Right side plate of the spring mechanism; 2,000 a year, indoors. Positions are y/z from the cradle's front and base. The left plate stands 64 inside. The case front, y 88, has M5 bushes 11 outboard at z 147, 173, 240, 272, and the earth strap's 23 outboard at z 150. Between z 56 and 80 the case is open for a tail, back to y 182. The 20 mm pole shaft, 70/205, is fitted first; the plate comes from the front.

- Journals: 12 at 36/222 (7.2 kN in a fault); 8 at 16/268 (3.5 kN), -6/124, 74/128, -4/164. Bearing 16: -4/208. Bush 18: 30/98.
- Spacer spigots 7: -8/284, -6/52, 74/290, 173/68.
- Pins 3: 56/49.5, 33.5/63.1, -1.1/66.4, -2.4/153.5, 11/184, 5.9/201; 4: 8/150.
- Outside, M5 stops: -6/222, -6/71; M4 pillars: 8/52, 42/162, 44/260, 16.4/72.4.
- Inside, M3: 19/225.5, 19/256.5, 10.2/115.4, -0.2/93.2.
- Guide 6, sliding 4 down: 14/212. Earth M4: 6/279.
- Wires: top edge, y 32-58; grommet 13, 56/158; ties 53/246, 53/190, 53/116, 28/56, 32/138, -6/138.

Nearly everything in the mechanism hangs on this plate, so its bores matter most. It is 3 mm S355. In a fault the 12 mm journal presses with 7,200 / (12 x 3) = 200 MPa and the most loaded 8 mm one with 3,500 / (8 x 3) = 146 MPa, against a yield of 355 MPa.

At 2,000 a year, laser cutting and bending avoid a large press tool. Journals turn in the plate itself, so their bores are reamed after cutting. The spigot holes are reamed too, as they line this plate up with the left one.

A 23 mm slot, open to the rear, lets the plate pass over the pole shaft. Two feet for the case screws bend outward and leave the 64 mm between the plates free. A tail 22 mm high carries the rearmost spacer.

The pillars' screws are sunk into the inner face, clear of the moving parts. Pairs of 3.5 mm holes form bridges for the cable ties. Zinc plating protects the steel.

The model, in FreeCAD:

```python
"""Right frame plate."""

import math

import FreeCAD as App
import Part
from FreeCAD import Vector


def polar(centre, r, angle):
    return (centre[0] + r * math.cos(math.radians(angle)), centre[1] + r * math.sin(math.radians(angle)))


def heading(a, b):
    return math.degrees(math.atan2(b[1] - a[1], b[0] - a[0]))


def turned(point, centre, angle):
    return polar(centre, math.dist(point, centre), heading(centre, point) + angle)


SIDES = (-1, 1)
SHEET = 3  # steel plates, and their inner bend radius
CLEAR = {3: 3.4, 4: 4.5, 5: 5.5, 6: 6.6, 8: 9}  # clearance holes
GRIP = 0.02  # a hole under the bought pin that is pressed into it
STUD_D = 10
CASE_Z = (42, 300)
CASE_FRONT = 88
FRAME_FEET, FOOT_REACH = ((138, 182), (230, 282)), 19
FOOT_SCREWS, STRAP_SCREW = [(11, z) for z in (147, 173, 240, 272)], (23, 150)  # from the plate's outer face
STRAP_W = 20
SPIGOT_D = 7
FRAME_SPACERS = [(-8, 284), (-6, 52), (74, 290)]
POLE_SHAFT = (70, 205)
POLE_SHAFT_D = 20
HOOK_PIVOT = (36, 222)
PIVOT_SHAFT, LATCH_SHAFT, HOOK_SHAFT = (10, 8), (12, 8), (14, 12)  # seat and journals; the hook's is bent with 750 MPa at the peak, and yields at 1250
OPEN_LATCH = (16, 268)
CLOSE_LATCH = (-6, 124)
TRIP_SHAFT = (-4, 208)
CLOSE_SHAFT = (-4, 164)
RELEASE_D = 8
BALL_BEARING_D = 16
BALL_SEAT_D = BALL_BEARING_D + 0.02  # retaining compound holds the thin ring: a press fit would make it run tight
CAMSHAFT = (30, 98)
DRIVE_PIVOT = (74, 128)
FRAME_PIVOTS = ((HOOK_SHAFT[1], HOOK_PIVOT), (LATCH_SHAFT[1], OPEN_LATCH), (PIVOT_SHAFT[1], CLOSE_LATCH), (PIVOT_SHAFT[1], DRIVE_PIVOT),
                (BALL_SEAT_D, TRIP_SHAFT), (RELEASE_D, CLOSE_SHAFT))
SPRING_BAR = (173, 68)
POST_D, RETURN_SPAN, PAWL_SPAN = 3, 44, 20  # spring posts, and how far apart they stand
FLAG_PIVOT = (8, 150)
RATCHET_FACE = 100
PAWL_R = 29
PAWL_LEAD = 38
PAWL_TAIL = 37
HOLDING_PAWL = RATCHET_FACE - PAWL_LEAD + 180
HANDLE_SWING = 70
HANDLE_NECK = (42, 126)
PAWL_STUD = polar(CAMSHAFT, PAWL_R, HOLDING_PAWL)
HANDLE_LUG, HANDLE_REST = polar(CAMSHAFT, 20, -10), (-6, 222)
HANDLE_ANCHOR = polar(HANDLE_LUG, RETURN_SPAN + 1.5, -82)
HANDLE_STOP = turned(polar(polar(CAMSHAFT, *HANDLE_NECK), 11 + STUD_D / 2, 216), CAMSHAFT, HANDLE_SWING)
MOTOR_SPACERS = [(8, 52), (42, 162), (44, 260)]
COIL_Y = 2
COIL_L = 34
COIL_EARS = (-15.5, 15.5)
STRIKER_Z = 241
RELEASE_SPRING_Y = 11
WING_T = 4
WING_FOOT = (11, -100.5)
CLOSE_STOP = polar(polar(CLOSE_SHAFT, 10, WING_FOOT[1]), (WING_T + POST_D) / 2, WING_FOOT[1] + 90)
COMMAND_ANCHOR = (RELEASE_SPRING_Y, CLOSE_SHAFT[1] + PAWL_SPAN)
READY_PIVOT = (14, 212)
READY_SLIDE = 4
READY_POST = (16.5, 184)
READY_ANCHOR = polar(READY_POST, PAWL_SPAN, 122)
DISCHARGE_PIVOT = FRAME_SPACERS[1]
DISCHARGE_ARM = 4.5
DISCHARGE_KNEE = (-9.3, 93)
DISCHARGE_STOP = turned((DISCHARGE_PIVOT[0] + 14, DISCHARGE_PIVOT[1] - DISCHARGE_ARM - POST_D / 2), DISCHARGE_PIVOT, heading(DISCHARGE_PIVOT, DISCHARGE_KNEE))
SWITCH_CAM_R = 16
LIMIT_SWITCH = (CAMSHAFT[0] - SWITCH_CAM_R - 9, CAMSHAFT[1] + 6.3)
LIMIT_HOLES = [(5.15, 11.1), (-5.15, -11.1)]
GROMMET_HOLE = 13
GROMMETS = [(56, 158)]
WIRE_NOTCH = (32, 58, 272)  # in the plate's top edge, for the wires
MOTOR_LOOM_Y, TIE_HOLE, TIE_SPAN = 53, 3.5, 6.5  # two holes in the right frame plate make a bridge for a cable tie 2.5
OUTER_TIES, INNER_TIES = [(MOTOR_LOOM_Y, z) for z in (246, 190)], [(MOTOR_LOOM_Y, 116), (28, 56), (32, 138), (-6, 138)]
FRAME_BOND = (6, 279)
# profiles on X are in (y, z), on Y in (x, z); the sheet lies at x = -SHEET to 0, and in front of CASE_FRONT
X = App.Placement(Vector(-SHEET, 0, 0), App.Rotation(Vector(1, 1, 1), 120))
Y = App.Placement(Vector(0, CASE_FRONT, 0), App.Rotation(Vector(1, 0, 0), 90))


def outline(*corners):
    """A polygon; a third number rounds that corner."""
    points = [Vector(c[0], c[1], 0) for c in corners]
    stops, arcs = [], []
    for i, corner in enumerate(corners):
        point = points[i]
        r = corner[2] if len(corner) > 2 else 0
        if not r:
            stops.append((point, point))
            arcs.append(None)
            continue
        before = (point - points[i - 1]).normalize()
        after = (points(i + 1) if callable(points) else points[(i + 1) % len(points)]) - point
        after.normalize()
        half = before.getAngle(after) / 2
        start = point - before * (r * math.tan(half))
        end = point + after * (r * math.tan(half))
        middle = point + (after - before).normalize() * (r / math.cos(half) - r)
        stops.append((start, end))
        arcs.append(Part.Arc(start, middle, end).toShape())
    edges = []
    for i, arc in enumerate(arcs):
        if arc:
            edges.append(arc)
        edges.append(Part.LineSegment(stops[i][1], stops[(i + 1) % len(stops)][0]).toShape())
    return Part.Face(Part.Wire(edges))


def rect(u0, u1, v0, v1, r=0):
    return outline((u0, v0, r), (u1, v0, r), (u1, v1, r), (u0, v1, r))


def discs(d, *centres):
    return [Part.Face(Part.Wire(Part.Circle(Vector(u, v, 0), Vector(0, 0, 1), d / 2).toShape())) for u, v in centres]


def slot(w, start, du, dv):
    a = Vector(start[0], start[1], 0)
    b = a + Vector(du, dv, 0)
    along = (b - a).normalize() * (w / 2)
    side = Vector(-along.y, along.x, 0)
    return Part.Face(Part.Wire([
        Part.Arc(a + side, a - along, a - side).toShape(),
        Part.LineSegment(a - side, b - side).toShape(),
        Part.Arc(b - side, b + along, b + side).toShape(),
        Part.LineSegment(b + side, a + side).toShape(),
    ]))


def pad(plane, *faces):
    """Extrudes each profile through the thickness of the sheet."""
    return [f.extrude(Vector(0, 0, SHEET)).transformed(plane.toMatrix()) for f in faces]


def countersink(m, *places):
    """Seats for the heads of ISO 10642 screws."""
    return [Part.makeCone(1.12 * m, 0, 1.12 * m, Vector(-SHEET, y, z), Vector(1, 0, 0)) for y, z in places]


def pawl_post(angle):
    """Where the spring of the pawl that pivots at that angle is anchored."""
    return polar(polar(CAMSHAFT, PAWL_TAIL, angle), PAWL_SPAN + 1, angle + 112)


BUSH_D = 18


def coil_holes(z):
    return [(COIL_Y + COIL_L / 2, z + v) for v in COIL_EARS]


def limit_holes():
    return [(LIMIT_SWITCH[0] + u, LIMIT_SWITCH[1] + v) for u, v in LIMIT_HOLES]


def tie_holes():
    """Each pair lies across the wires."""
    return [polar((y, z), s * TIE_SPAN / 2, 0 if y == MOTOR_LOOM_Y else 90) for y, z in OUTER_TIES + INNER_TIES for s in SIDES]


posts = [HANDLE_ANCHOR, pawl_post(HOLDING_PAWL), DISCHARGE_STOP, CLOSE_STOP, COMMAND_ANCHOR, READY_ANCHOR]
holes = [*discs(3, *coil_holes(STRIKER_Z), *limit_holes()), *discs(CLEAR[5], HANDLE_REST, HANDLE_STOP), slot(6.2, READY_PIVOT, 0, -READY_SLIDE),
         *discs(4, FRAME_BOND), *discs(TIE_HOLE, *tie_holes()), rect(*WIRE_NOTCH, CASE_Z[1] + 5, 5)]
pillars = [*MOTOR_SPACERS, PAWL_STUD]

back = CASE_FRONT - 0.5
part = pad(X, outline((-20, 42, 3), (back, 42, 3), (back, SPRING_BAR[1] - 11), (SPRING_BAR[0] + 8, SPRING_BAR[1] - 11, 5),
                      (SPRING_BAR[0] + 8, SPRING_BAR[1] + 11, 5), (back, SPRING_BAR[1] + 11), (back, 298, 3), (-20, 298, 12)))[0]
part = part.cut(pad(X, *[rect(CASE_FRONT - 8, CASE_FRONT, low - 3, high + 3) for low, high in FRAME_FEET]))

foot = outline((-SHEET, CASE_FRONT - 10), (0, CASE_FRONT - 10), (0, CASE_FRONT - SHEET, SHEET), (FOOT_REACH, CASE_FRONT - SHEET),
               (FOOT_REACH, CASE_FRONT), (-SHEET, CASE_FRONT, 2 * SHEET))
feet = [foot.translated(Vector(0, 0, low)).extrude(Vector(0, 0, high - low)) for low, high in FRAME_FEET]
lug = pad(Y, rect(STRAP_SCREW[0] - 8, STRAP_SCREW[0] + 8, STRAP_SCREW[1] - STRAP_W / 2, STRAP_SCREW[1] + STRAP_W / 2, 2))  # a lug for the earth strap
part = part.multiFuse(feet + lug).removeSplitter()

part = part.cut(pad(Y, *discs(CLEAR[5], *FOOT_SCREWS, STRAP_SCREW)))
part = part.cut(pad(X, slot(POLE_SHAFT_D + 3, POLE_SHAFT, 30, 0), *discs(BUSH_D, CAMSHAFT), *discs(SPIGOT_D, *FRAME_SPACERS, SPRING_BAR),
                    *[disc for bore in FRAME_PIVOTS for disc in discs(*bore)], *discs(4 - GRIP, FLAG_PIVOT),
                    *discs(GROMMET_HOLE, *GROMMETS), *discs(POST_D, *posts), *holes))
part = part.cut(pad(X, *discs(CLEAR[4], *pillars)))
part = part.cut(countersink(4, *pillars))

result = part
Part.show(result)
```
